Design the slow shaft of a right-angle gearmotor. Positions are from the middle of its gear wheel, positive toward the customer.

- Rear bearing: 12 bore, from -22 to -14.
- Wheel: 17 bore, hub from -9 to 9, key 5 x 5 x 14. It is fitted from the rear and must not shift either way.
- Front bearing: 17 bore, from 13 to 23, fitted from the front.
- Lip seal for a 15 mm shaft: from 25 to 30. The shaft is pushed through it, customer's end first.
- Customer's end: 12 h6 from 33 to 57, key 4 x 4 x 20 open to the end, M4 centre hole.

It transmits 20 N m at peak, at up to 100 rpm, both ways. The customer adds 300 N across at 45 and 100 N inward; the wheel adds 880 N tangentially at 22.7 mm radius, 330 N toward the axis and up to 230 N along it, either way. Make 3,000 a year.

I turn it from 42CrMo4, which is strong enough at 12 mm and can be induction hardened just where the seal's lip runs. Counting only the 9.5 mm circle left under the customer's keyway, 20 N m gives 119 MPa of shear.

A 21 mm collar from 9 to 13 separates wheel and front bearing and stops both. A circlip groove at -9 holds the wheel from behind. The wheel's seat has two diameters: 16.95 mm at the rear, where the hub slides, and 17.03 from -3.5 on, where it presses. The key begins at -7, so the hub has found it before the press starts.

The 15 mm track ends in a long chamfer, 1 mm by 2.75, which opens the lip gently. Relief grooves at the shoulders let the grinding wheel finish the seats up to the corner. For this the shaft is held between centres, which a plain rear end and an M4 hole with only a 0.4 mm bevel at its mouth wouldn't allow. So the M4 hole opens in a 60° cone 6 mm wide, which leaves 0.5 mm to the keyway's floor; the standard 6.7 mm would leave 0.15. A 4.3 mm recess under the cone keeps the machine's centre off the thread. The rear end has a 60° centre hole 4.25 mm wide, with a 2 mm pilot.

The part in OpenSCAD (millimetres):

```openscad
// Output shaft.

$fn = 96;
eps = 0.01;

PITCH = [[2, 0.4], [3, 0.5], [4, 0.7], [5, 0.8]];
DRILL_ANGLE = 140;
LEAD_IN = 0.5;
OUTPUT_BEARING = [17, 35, 10, 22.8];      // 6003
COVER_BEARING = [12, 28, 8, 17.1];        // 6001
SEAL_LEAD_IN = [1, 2.75];                 // on the shafts that pass their lips: radial and axial, DIN 3760
CLIP_GROOVE_W = 1.1;
WHEEL_CLIP_D = 16.2;
HUB_W = 18;
WHEEL_BORE = 17;
WHEEL_KEY = 5;
WHEEL_KEY_L = 14;
WHEEL_KEY_DEPTH = 3;
PRESS = 0.03;
K5 = 0.005;                               // the middle of a bearing seat's band k5
RELIEF_W = 1.3;                           // at each ground shoulder, so much under the diameter
RELIEF = 0.4;
FLOOR_Z = 13;
OUTPUT_SHIM_T = 0.3;                      // shim ahead of the front bearing; the seat runs on beneath it
OUTPUT_SEAT_Z = FLOOR_Z + OUTPUT_BEARING[2] + OUTPUT_SHIM_T;
COVER_BEARING_Z = -22;
SHAFT_D = 12;                             // shaft end 12 h6 x 24
STEP_Z = 33;
END_Z = 57;
KEY = 4;                                  // DIN 6885
KEY_L = 20;
KEY_DEPTH = 2.5;
COLLAR_D = 21;
TRACK_OUT_D = 15;
WHEEL_LEAD_D = WHEEL_BORE - 0.05;         // the wheel slides until it has found its key
WHEEL_SEAT_Z = -3.5;
CENTRE_DEPTH = 10;                        // thread of the M4 centre hole
END_CENTRE = [4.3, 6, 2.6];               // the shaft is ground between them: bore, width at the mouth, depth
REAR_CENTRE = [2, 4.25, 4.5];
TAIL_SHOULDER = COVER_BEARING_Z + COVER_BEARING[2];
OUTPUT_STEPS = [                          // d, from, to, chamfer at each end
    [COVER_BEARING[0] + K5, COVER_BEARING_Z, TAIL_SHOULDER, LEAD_IN, 0],
    [WHEEL_LEAD_D, TAIL_SHOULDER, WHEEL_SEAT_Z, LEAD_IN, 0],
    [WHEEL_BORE + PRESS, WHEEL_SEAT_Z, HUB_W / 2, [(WHEEL_BORE + PRESS - WHEEL_LEAD_D) / 2, LEAD_IN], 0],
    [COLLAR_D, HUB_W / 2, FLOOR_Z, 0.3, 0.3],
    [OUTPUT_BEARING[0] + K5, FLOOR_Z, OUTPUT_SEAT_Z, 0, LEAD_IN],
    [TRACK_OUT_D, OUTPUT_SEAT_Z, STEP_Z, 0, SEAL_LEAD_IN],
    [SHAFT_D, STEP_Z, END_Z, 0, LEAD_IN]
];
OUTPUT_GROOVES = [                        // d, from, width
    [COVER_BEARING[0] - RELIEF, TAIL_SHOULDER - RELIEF_W, RELIEF_W],
    [WHEEL_CLIP_D, -HUB_W / 2 - CLIP_GROOVE_W, CLIP_GROOVE_W],
    [WHEEL_BORE - RELIEF, HUB_W / 2 - RELIEF_W, RELIEF_W],
    [OUTPUT_BEARING[0] - RELIEF, FLOOR_Z, RELIEF_W],
    [TRACK_OUT_D - RELIEF, OUTPUT_SEAT_Z, RELIEF_W],
    [SHAFT_D - RELIEF, STEP_Z, RELIEF_W]
];

// Depth at full diameter of the hole under a blind thread.
function tap_drill_depth(d, depth) = depth + 2 * lookup(d, PITCH);

// A chamfer is one size, or [radial, axial].
function chamfer(c) = is_list(c) ? c : [c, c];

// A countersunk blind thread that goes down from z = 0.
module tapped(d, depth, mouth = 0.2) {
    core = (d - lookup(d, PITCH)) / 2;
    floor_depth = tap_drill_depth(d, depth);
    rotate_extrude()
        polygon([
            [0, eps], [d / 2 + mouth, eps], [d / 2 + mouth, 0], [d / 2, -mouth],
            [d / 2, -depth], [core, -depth], [core, -floor_depth],
            [0, -floor_depth - core / tan(DRILL_ANGLE / 2)]
        ]);
}

// A bore with a 60 degree cone at its mouth that goes down from z = 0.
module centre_hole(d, width, depth) {
    rotate_extrude()
        polygon([
            [0, eps], [width / 2, eps], [width / 2, 0],
            [d / 2, -(width - d) / 2 / tan(30)], [d / 2, -depth],
            [0, -depth - d / 2 / tan(DRILL_ANGLE / 2)]
        ]);
}

// The half section (r, z) of a shaft from its steps.
module stepped(steps) {
    for (s = steps) {
        r = s[0] / 2;
        first = chamfer(s[3]);
        last = chamfer(s[4]);
        polygon([
            [0, s[1]], [r - first[0], s[1]], [r, s[1] + first[1]],
            [r, s[2] - last[1]], [r - last[0], s[2]], [0, s[2]]
        ]);
    }
}

// A shaft from its steps, less its grooves.
module grooved(steps, grooves) {
    rotate_extrude()
        difference() {
            stepped(steps);
            for (g = grooves)
                translate([g[0] / 2, g[1]])
                    square([g[0] / 2, g[2]]);
        }
}

// A keyway along z, centred on z = 0, that opens towards +x from its floor at x = 0.
module keyway(length, width, height) {
    rotate([90, 0, 90])
        linear_extrude(height)
            hull()
                for (side = [-1, 1])
                    translate([0, side * (length - width) / 2])
                        circle(d = width);
}

difference() {
    grooved(OUTPUT_STEPS, OUTPUT_GROOVES);

    // keyway, open at the end
    translate([SHAFT_D / 2 - KEY_DEPTH, 0, END_Z])
        keyway(2 * KEY_L, KEY, KEY);

    // the wheel's keyway
    translate([WHEEL_BORE / 2 - WHEEL_KEY_DEPTH, 0, 0])
        keyway(WHEEL_KEY_L, WHEEL_KEY, WHEEL_KEY);

    translate([0, 0, END_Z]) {
        tapped(4, CENTRE_DEPTH);
        centre_hole(END_CENTRE[0], END_CENTRE[1], END_CENTRE[2]);
    }
    translate([0, 0, COVER_BEARING_Z])
        rotate([180, 0, 0])
            centre_hole(REAR_CENTRE[0], REAR_CENTRE[1], REAR_CENTRE[2]);
}
```
